This half of a small gearbox carries the motor and all the gears while they are fitted from the front. Origin on the output axis, Z forward from the housing's back.

The other half meets it at Z 11.6, with 4 mm spigots, 1.9 mm long, and 2.2 mm screws at (8.2, 12.6), (-14.7, -19), (12.3, -41.3). Output bush: 10 × 6 mm, Z 2.8 to 8.8, 50 N. Gear pins, 2 × 14 mm, with the gears' rear faces: (-1.2, -13.7), Z 7.75; (7.9, -19.8), Z 4.5; (6.4, -30.7), Z 4.5. Tip radii: 7.8, 7.8, 7.2; output gear 10.55. Motor face: Y -44.2, axis X -3.7, Z 15, boss 6.4 mm, M3 holes 17 mm apart, 3 mm deep; its worm, 8.2 mm across and ending 18 mm from that face, is already fitted.

Housing posts at (±16.3, 0) end at Z 11.6, screwed from behind. The housing's back wall is at Z 2, sunk to Z 1.6 inside a ring of 13.2 mm bore on the output axis. Tooth forces reach 80 N. -20 to 65 °C, 60,000 a year.

Everything drops in from one side, so the pins are pressed into this half. The pin bores are 1.98 mm for 2 mm pins, and the bush's is 9.95 mm for 10. Glass-filled nylon keeps that grip in the heat better than ABS would. Walls are 1.5 mm.

The motor already carries its worm, which can't pass through a 6.4 mm hole. Its boss therefore slides down a flared slot onto a round seat, and two M3 screws hold it to a 2.4 mm wall. With 5 mm screws that leaves 2.6 mm in the motor, inside its 3 mm. A slide in the mould forms this face.

Of the three spigot seats one is round, one oblong toward it and one loose, so two locate the halves and the third can't fight them. Two 2 mm ears at the split screw the unit to the housing on both sides of the output axis.

The model, in CadQuery:

```python
"""Gear case rear."""

import math
import cadquery as cq


def tan(degrees):
    return math.tan(math.radians(degrees))


def polar(r, degrees, start=(0, 0)):
    return start[0] + r * math.cos(math.radians(degrees)), start[1] + r * math.sin(math.radians(degrees))


DEPTH = 36
DRAFT, RIB_DRAFT, PIN_DRAFT = 2, 1, 0.6
GAP = 0.2
CHAMFER = 0.3
LEAD_IN = 1
CLEAR_D = 2.4
MODULE = 0.5
SHIFT = 0.4
TIP_GAP = 0.5
WHEEL_TEETH, PINION_TEETH, CLUSTER_TEETH, OUTPUT_TEETH = 22, 14, 30, 41
WORM_M = 0.6
WORM_PD = 7
WORM_OUT = 13.5
STAGE_ANGLES = (265, 326, 262)  # from the output shaft to the upper cluster gear, on to the lower one, and on to the worm wheel
UPPER_AT = polar(MODULE * (PINION_TEETH + OUTPUT_TEETH) / 2, STAGE_ANGLES[0])
LOWER_AT = polar(MODULE * (PINION_TEETH + CLUSTER_TEETH) / 2, STAGE_ANGLES[1], UPPER_AT)
WHEEL_AT = polar(MODULE * (PINION_TEETH + CLUSTER_TEETH) / 2, STAGE_ANGLES[2], LOWER_AT)
LOWER_SEAT = 4.5
UPPER_SEAT = 7.75
PIN_D = 2
PIN_PRESS = 0.02
PIN_BOSS_D = 4.8
UPPER_PIN_Z = 4.4
OUTPUT_Z = 12
OUTPUT_L = 6
BUSH_D = 10
BUSH_L = 6
BUSH_FROM = OUTPUT_L / 2 + GAP  # each side of the output gear's middle
SHAFT_D = 6
MOTOR_X, MOTOR_FACE, MOTOR_Z = WHEEL_AT[0] - (WORM_M * WHEEL_TEETH + WORM_PD) / 2, WHEEL_AT[1] - WORM_OUT, 15
MOTOR_BOSS_D = 6.4
MOTOR_HOLES = 17
CASE_WALL, CASE_BACK, WAIST_BACK, SPLIT, WAIST_FRONT, HOOD_FRONT = 1.5, 2.3, 5.5, 11.6, 16.8, 21
HOOD_HALF, HOOD_TOP, HOOD_KNEE, WAIST_SLANT = 13.5, -23.4, -38, 15
MOTOR_WALL, MOTOR_SCREW_HOLE = 2.4, 3.2
CASE_BOSS_D = 13.2
BOSS_LIP = 0.9
CASE_SCREWS = [(8.2, 12.6), (-14.7, -19), (12.3, -41.3)]  # each lug stands well into the case's wall
CASE_LUG_D = 7
CASE_LUG_H = 4.4
SPIGOT_D = 4
SPIGOT_H = 2
EARS, EAR_D, EAR_T, EAR_HOLE = [(s * 16.3, 0) for s in (-1, 1)], 6.4, 2, 2.7  # they are screwed to the main shell
PINS = [(WHEEL_AT, CASE_BACK, LOWER_SEAT), (LOWER_AT, CASE_BACK, LOWER_SEAT),
        (UPPER_AT, UPPER_PIN_Z, UPPER_SEAT)]  # each pin's place and rear end, and the seat of its gear's hub


def level(z):
    return cq.Workplane("XY", origin=(0, 0, z))


def tip_r(count, shift, module=MODULE):
    return module * (count / 2 + 1 + shift)


def case_form(t, side):
    """The solid form of the gear case's front half (side 1) or rear half (-1), t under its outer surface. It runs on past the motor's face."""
    waist, hood = (WAIST_FRONT - SPLIT, HOOD_FRONT - SPLIT) if side > 0 else (SPLIT - WAIST_BACK, SPLIT - CASE_BACK)
    rooms = [((0, 0), tip_r(OUTPUT_TEETH, -SHIFT), waist), (UPPER_AT, tip_r(CLUSTER_TEETH, -SHIFT), waist),
             (LOWER_AT, tip_r(CLUSTER_TEETH, -SHIFT), waist if side > 0 else hood), (WHEEL_AT, tip_r(WHEEL_TEETH, 0, WORM_M), hood)]
    left, right, foot = MOTOR_X - HOOD_HALF, MOTOR_X + HOOD_HALF, MOTOR_FACE - 2 * CASE_WALL
    form = cq.Workplane("XY")
    for top, height in ((HOOD_TOP, hood), (UPPER_AT[1] / 2, waist)):  # round the worm and the motor's screws, and on up the left side
        outline = level(SPLIT).polyline([
            (left, foot), (right, foot), (right, top), (left + (top - HOOD_KNEE) * tan(WAIST_SLANT), top), (left, HOOD_KNEE)
        ]).close()
        if t:
            outline = outline.offset2D(-t, "intersection")
        form = form.union(outline.extrude(side * (height - t), taper=RIB_DRAFT))
    for place, r, height in rooms:
        form = form.union(
            level(SPLIT).moveTo(*place).circle(r + TIP_GAP + CASE_WALL - t).extrude(side * (height - t), taper=RIB_DRAFT)
        )
    return form


def bush_seat(mouth):
    """The boss round the rear output bush, which begins at the level mouth, and its bore: the bush is pressed against a lip."""
    r, bore, start, lip = CASE_BOSS_D / 2, BUSH_D / 2 - 0.025, OUTPUT_Z - mouth, BUSH_FROM + BUSH_L
    end = lip + BOSS_LIP
    outlines = ([(0, start), (r, start), (r - 0.06, end - 0.5), (r - 0.5, end), (0, end)],
                [(0, start), (bore + CHAMFER, start), (bore, start + CHAMFER), (bore, lip), (SHAFT_D / 2 + 0.6, lip), (SHAFT_D / 2 + 0.6, end), (0, end)])
    return [
        cq.Workplane("XZ").polyline([(x, OUTPUT_Z - z) for x, z in outline]).close().revolve(360, (0, 0), (0, 1))
        for outline in outlines
    ]


def motor_holes():
    """For the motor's two screws, and the flared slot down which its boss goes onto a round seat."""
    r, top = MOTOR_BOSS_D / 2 + 0.05, HOOD_FRONT - CASE_WALL - MOTOR_Z
    return (
        cq.Workplane("XZ", origin=(MOTOR_X, MOTOR_FACE, MOTOR_Z))
        .moveTo(r, 0)
        .lineTo(r, top - LEAD_IN)
        .lineTo(r + LEAD_IN, top)
        .lineTo(-r - LEAD_IN, top)
        .lineTo(-r, top - LEAD_IN)
        .lineTo(-r, 0)
        .threePointArc((0, -r), (r, 0))
        .close()
        .pushPoints([(-MOTOR_HOLES / 2, 0), (MOTOR_HOLES / 2, 0)])
        .circle(MOTOR_SCREW_HOLE / 2)
        .extrude(-MOTOR_WALL - GAP)
    )


(x0, y0), middle, (x1, y1) = CASE_SCREWS
boss, bore = bush_seat(WAIST_BACK + CASE_WALL + CHAMFER)
wall = (  # the motor's wall; its inner face is 2.4 from the motor at the screws
    cq.Workplane("YZ", origin=(MOTOR_X, 0, 0))
    .polyline([
        (MOTOR_FACE - DEPTH, 0),
        *[(MOTOR_FACE + MOTOR_WALL + (MOTOR_Z - z) * tan(PIN_DRAFT), z) for z in (0, DEPTH)],
        (MOTOR_FACE - DEPTH, DEPTH),
    ])
    .close()
    .extrude(HOOD_HALF + GAP, both=True)
)

lugs = level(SPLIT).pushPoints(CASE_SCREWS).circle(CASE_LUG_D / 2).extrude(-CASE_LUG_H, taper=RIB_DRAFT)
ears = (
    level(SPLIT)
    .slot2D(math.dist(*EARS) + EAR_D, EAR_D)
    .pushPoints(EARS)
    .circle(EAR_HOLE / 2)
    .extrude(-EAR_T)
)
motor_room = cq.Workplane("XY", origin=(MOTOR_X, MOTOR_FACE - DEPTH, 0)).box(
    2 * (HOOD_HALF + GAP), DEPTH, DEPTH, centered=(True, False, False)
)
case = (
    case_form(0, -1)
    .union(lugs)
    .union(ears)
    .cut(case_form(CASE_WALL, -1).cut(wall))
    .union(case_form(CASE_WALL + 0.1, 1).intersect(wall))
    .cut(motor_room)
    .cut(motor_holes())
    .union(boss)
    .cut(bore)
)

# the gears' seats; the upper pin is pressed down to its floor, the others flush with the back
case = case.union(cq.Workplane(obj=cq.Solid.makeCone(
    PIN_BOSS_D / 2 - 0.1, PIN_BOSS_D / 2, WAIST_BACK - UPPER_PIN_Z + 1.5, cq.Vector(*UPPER_AT, UPPER_PIN_Z - 1)
)))
for (x, y), foot, seat in PINS:
    pin_r = (PIN_D - PIN_PRESS) / 2
    case = (
        case.union(level(seat - CASE_WALL).moveTo(x, y).circle(PIN_BOSS_D / 2).extrude(CASE_WALL))
        .cut(level(foot).moveTo(x, y).circle(pin_r).extrude(seat - foot))
        .cut(cq.Workplane(obj=cq.Solid.makeCone(pin_r, pin_r + CHAMFER, CHAMFER, cq.Vector(x, y, seat - CHAMFER))))
    )

# a round, a loose and an oblong seat for the spigots
spigot_seats = (
    level(SPLIT)
    .moveTo(x0, y0)
    .circle(SPIGOT_D / 2 + 0.05)
    .moveTo(*middle)
    .circle(SPIGOT_D / 2 + GAP)
    .moveTo(x1, y1)
    .slot2D(0.5 + SPIGOT_D + 0.1, SPIGOT_D + 0.1, math.degrees(math.atan2(y1 - y0, x1 - x0)))
    .extrude(-SPIGOT_H, taper=DRAFT)
)
screw_holes = level(SPLIT).pushPoints(CASE_SCREWS).circle(CLEAR_D / 2 + 0.05).extrude(-CASE_LUG_H)
case = case.cut(spigot_seats).cut(screw_holes)

result = case
```
